Large circuit boards sag when heated, so slim bars under them carry pointed pins. Each bar hangs on two parallel 10 mm rods, 400 mm apart, and is slid along them by hand to miss the parts on the board's underside, then locked. Taking the rods' axes as datum, the board's underside is 22 above and a hot perforated plate 12 below. The pins stand 10 high on M4 studs 7 long, and have to fit at several places along the middle of the span. One bar may have to take a whole 3 kg board. Gas of up to 300 C rises past it all the time, while the frame that holds the rods stays much cooler. The station has six, which makes 720 a year.

The bar must be stiff upright yet hide little of the hot plate, so it is thin and tall: 8 x 20 flat bar in 6061, sawn to 424, drilled in a jig, slotted at the rear rod and anodised. Its top lies 12 above the rods' axes, which leaves the 10 mm for the pins, and its underside stays 4 above the hot plate.

With 30 N at mid-span, the bar bends 30 x 400³/(48 x 69 000 x 5333) = 0.11 mm, at about 10 MPa where a pin's threaded hole weakens it. Those are the figures for a cold bar. At 300 C the modulus falls to about 50 000 MPa, which makes the bend 0.15 mm, and long heating brings the yield of 6061 down to about 20 MPa. The bar still holds, at half its yield, but it may creep: bars that carry heavy boards are to be checked for straightness now and then, and replaced if bent.

The rod holes are 10.1 high, an easy slide when cold. Only the front one has an M4 set screw from above: one lock is enough, and it is reached with the board out. Hot, a bar with two round holes would jam on the rods: from 20 to 300 C it grows 400 x 0.000025 x 280 = 2.8 mm between them, and the holes would give only 0.1. So the rear hole is a milled slot, 17 long and centred on the rod's axis; that gives 3.5 each way and leaves 3.5 of metal at the bar's end. Five M4 threads, 62.5 apart, give the pins a choice of places. They are blind, with 8.5 of thread in a 10.6 deep drilling, so the lower 9 mm of the bar stays whole.

The model, in FreeCAD:

```python
"""Board support."""

import FreeCAD as App
import Part
from FreeCAD import Vector

UP = Vector(0, 0, 1)
RIGHT = Vector(1, 0, 0)


def mid(span):
    return (span[0] + span[1]) / 2


def size(span):
    return span[1] - span[0]


def around(middle, width):
    return (middle - width / 2, middle + width / 2)


PITCH = {3: 0.5, 4: 0.7, 5: 0.8, 6: 1.0, 8: 1.25, 10: 1.5}
TAP_DRILL = {3: 2.5, 4: 3.3, 5: 4.2, 6: 5.0, 8: 6.8, 10: 8.5}
FRAME_RAIL_Y = (-400, 150)
CROSS_ROD_D = 10
CROSS_ROD_Y = around(mid(FRAME_RAIL_Y), 400)
CROSS_ROD_Z = 890
ROD_SLOT = 17  # length of the rear rod's slot; the hot bar grows 2.8 between the rods
SUPPORT_X = (-4, 4)
SUPPORT_Y = (CROSS_ROD_Y[0] - 12, CROSS_ROD_Y[1] + 12)
SUPPORT_Z = (882, 902)
SUPPORT_PIN_Y = [-250 + 62.5 * k for k in range(5)]


def block(x, y, z):
    return Part.makeBox(size(x), size(y), size(z), Vector(x[0], y[0], z[0]))


def hole(d, depth, point, way):
    return Part.makeCylinder(d / 2, depth, point, -way)


def blind_thread(m, depth, point):
    """A blind thread, with room for the tap."""
    thread = hole(m, depth, point, UP)
    drilled = hole(TAP_DRILL[m], depth + 3 * PITCH[m], point, UP)
    return thread.fuse(drilled).removeSplitter()


support = block(SUPPORT_X, SUPPORT_Y, SUPPORT_Z)
support = support.cut(hole(CROSS_ROD_D + 0.1, size(SUPPORT_X), Vector(SUPPORT_X[1], CROSS_ROD_Y[0], CROSS_ROD_Z), RIGHT))

slot = block(SUPPORT_X, around(CROSS_ROD_Y[1], ROD_SLOT), around(CROSS_ROD_Z, CROSS_ROD_D + 0.1))
slot = slot.makeFillet(4, [e for e in slot.Edges if e.BoundBox.XLength > size(SUPPORT_X) / 2])
support = support.cut(slot)

support = support.cut(hole(4, SUPPORT_Z[1] - CROSS_ROD_Z, Vector(0, CROSS_ROD_Y[0], SUPPORT_Z[1]), UP))
for y in SUPPORT_PIN_Y:
    support = support.cut(blind_thread(4, 8.5, Vector(0, y, SUPPORT_Z[1])))

# The piece's origin is the middle of its underside.
result = support.translated(-Vector(mid(SUPPORT_X), mid(SUPPORT_Y), SUPPORT_Z[0]))
Part.show(result)
```
